Above each driven wheel of a heavy floor cart, the 12 mm deck spans a gap of 380 mm between two upright plates, and the nearest cross plates stand 330 mm ahead of the axle and 330 mm behind it. Design the member that crosses this gap right over the axle, holds the two plates together and supports the deck. The deck's underside is 728 mm above the floor and the tyre's top 560 mm; the axle is fixed in the frame, so the tyre doesn't rise. A machine's foot of 200 x 200 mm may stand there with 123 kN. The cart works indoors, and 60 of these are needed a year.

There are 168 mm between deck and tyre, and a foot of 123 kN to carry over a short span.

A plain flat bar on edge does it: 380 mm long, 20 mm thick and 140 mm high, in S235, sawn to length with nothing else to machine. Taken as free at its ends, it sees 61.5 kN × (190 - 50) mm = 8.6 kN m. Its section modulus is 20 × 140²/6 = 65,300 mm³, so it bears 132 MPa, well under the steel's yield. Laid flat, the same bar would have a seventh of that modulus and fail.

The height leaves 28 mm over the tyre, enough for grit carried round on the tread. The square ends butt against both plates, so the welds there run the full height and hold the plates upright over the arch.

The model, in CadQuery:

```python
"""Arch tie."""

import cadquery as cq

WEB_T = 15
RIB_T = 20
SIDE_Y = 1145
FASCIA_H = 140
WHEEL_Y = 940
HOUSING_S = SIDE_Y - WHEEL_Y
WEB_Y = WHEEL_Y - HOUSING_S  # inner face of the inner web
GIRDER_W = SIDE_Y - 2 * WEB_T - WEB_Y

length = GIRDER_W
width = RIB_T
height = FASCIA_H

result = cq.Workplane("XY").box(length, width, height, centered=(True, True, False))
```
